Could you do the foot mat for our open two-seater? It keeps wet boots from slipping on an aluminium floor. Datum: the vehicle's centre line at the rear edge of the toe board's foot; x to the left, y rearward.

The floor is 1,164 mm wide, and the seat's front panel stands at y = 505. The brake pedal moves in a slot in the floor, 16 mm wide, centred at x = 200 and running from y = −26 to 58.

Two levers are bolted to the bare floor on feet of 78 × 102 mm, long side along y, centred at (70, 130) and (20, 430). Their cables go through grommets 23 mm across at (70, 194) and (20, 366). Along each side edge a ribbed sill strip 72 mm wide is glued on top of the mat, from y = 32 to 498.

Rain, mud and hosing are normal. Twenty a year.

Rubber 4 mm thick grips wet boots and can be hosed down, but only if its top has a tread: a film of water or mud makes smooth rubber slippery. So the sheet is bought with moulded ribs 8 mm wide, 4 mm thick overall. The grooves between them, 4 mm wide and 1 mm deep, take the water and mud from under the boot. The ribs run across the vehicle, since a braced foot slides fore and aft. Under the two sill strips the grooves are filled with glue, which would otherwise hold only on the ribs. At twenty a year the outline is laser-cut from sheet; a cutting die would hardly be used.

The mat covers the full 1,164 mm and runs from 1 mm behind the toe board to 1 mm before the seat panel, so those two edges lie close against their neighbours. That alone doesn't hold them: the toe board's foot is only 2 mm thick, so the mat's front edge stands 2 mm above it, where a heel can catch it and ruck the mat up round the brake pedal. So the mat is glued to the floor over its whole underside, out to every edge. Its corners have a 6 mm radius.

The pedal's slot is repeated at the same 16 mm width. It is open at the mat's front edge, because the floor's slot starts ahead of it.

The levers need a hard seat, or their bolts would work loose on rubber. So each gets an opening of 80 × 130 mm, which clears its foot by 1 mm and takes in the cable's grommet as well. One opening for both leaves no thin strip of rubber between foot and cable.

The model, in build123d:

```python
"""Floor mat. y counts from the front axle and z from the ground: the brief's datum lies at y = 420, and the floor's top at z = 303."""

import math
from build123d import *

FRAME_Z = 300
PEDAL_X = 200
THROTTLE_AT = (70, 550)
PARK_AT = (20, 850)
LEVER_FOOT = (60, 84)
SIDE_X = 588
FLOOR_T = 3
MAT_T = 4
MAT_GROOVES = (12, 4, 1)  # pitch, width and depth
FLOOR_Y = (378, 924)
TOE_FOOT = 420
PEDAL_SLOT = (394, 478, 16)
ADD = Mode.ADD
CUT = Mode.SUBTRACT
FLOOR_Z = FRAME_Z + FLOOR_T
MAT_Z = FRAME_Z + FLOOR_T + MAT_T


def sin(degrees):
    return math.sin(math.radians(degrees))


def tan(degrees):
    return math.tan(math.radians(degrees))


LEVER_LEADS = [(THROTTLE_AT[0], THROTTLE_AT[1] + LEVER_FOOT[1] / 2 + 22), (PARK_AT[0], PARK_AT[1] - LEVER_FOOT[1] / 2 - 22)]


def rounded(points):
    """A polygon's face; a third number rounds that corner."""
    corners, edges = [], []
    for a, b, c in zip([points[-1], *points], points, [*points[1:], points[0]]):
        corner, radius = Vector(*b[:2]), b[2] if len(b) > 2 else 0
        back, ahead = ((Vector(*p[:2]) - corner).normalized() for p in (a, c))
        half = back.get_angle(ahead) / 2
        corners.append([corner + back * radius / tan(half), corner + (back + ahead).normalized() * (radius / sin(half) - radius), corner + ahead * radius / tan(half)] if radius > 0 else [corner])
    for this, following in zip(corners, [*corners[1:], corners[0]]):
        edges += [Edge.make_three_point_arc(*this)] if len(this) > 1 else []
        edges += [Edge.make_line(this[-1], following[0])] if (following[0] - this[-1]).length > 1e-6 else []
    return Face(Wire(edges))


def oblong(x0, x1, y0, y1, radius=0):
    return rounded([(x0, y0, radius), (x1, y0, radius), (x1, y1, radius), (x0, y1, radius)])


def pad(sketch, start, end, plane=Plane.XY, mode=ADD):
    """Extrudes a sketch between two heights over a plane."""
    return extrude(plane.offset(start) * sketch, amount=end - start, dir=plane.z_dir, mode=mode)


def pocket(sketch, start, end, plane=Plane.XY):
    return pad(sketch, start, end, plane, CUT)


def block(x0, x1, y0, y1, z0, z1, radius=0, mode=ADD):
    return pad(oblong(x0, x1, y0, y1, radius), z0, z1, mode=mode)


def pedal_slot():
    return oblong(PEDAL_X - PEDAL_SLOT[2] / 2, PEDAL_X + PEDAL_SLOT[2] / 2, *PEDAL_SLOT[:2], 4)


with BuildPart() as mat:
    pad(oblong(6 - SIDE_X, SIDE_X - 6, TOE_FOOT + 1, FLOOR_Y[1], 6), FLOOR_Z, MAT_Z)
    pitch, width, depth = MAT_GROOVES
    for y in range(TOE_FOOT + 1 + pitch - width, FLOOR_Y[1] - width, pitch):
        block(-SIDE_X, SIDE_X, y, y + width, MAT_Z - depth, MAT_Z, mode=CUT)  # the tread
    pocket(pedal_slot(), FLOOR_Z, MAT_Z)
    half, long = (size / 2 + 10 for size in LEVER_FOOT)
    for (x, y), (_, lead) in zip((THROTTLE_AT, PARK_AT), LEVER_LEADS):
        block(x - half, x + half, min(y - long, lead - 14), max(y + long, lead + 14), FLOOR_Z, MAT_Z, 6, CUT)

result = mat.part
```
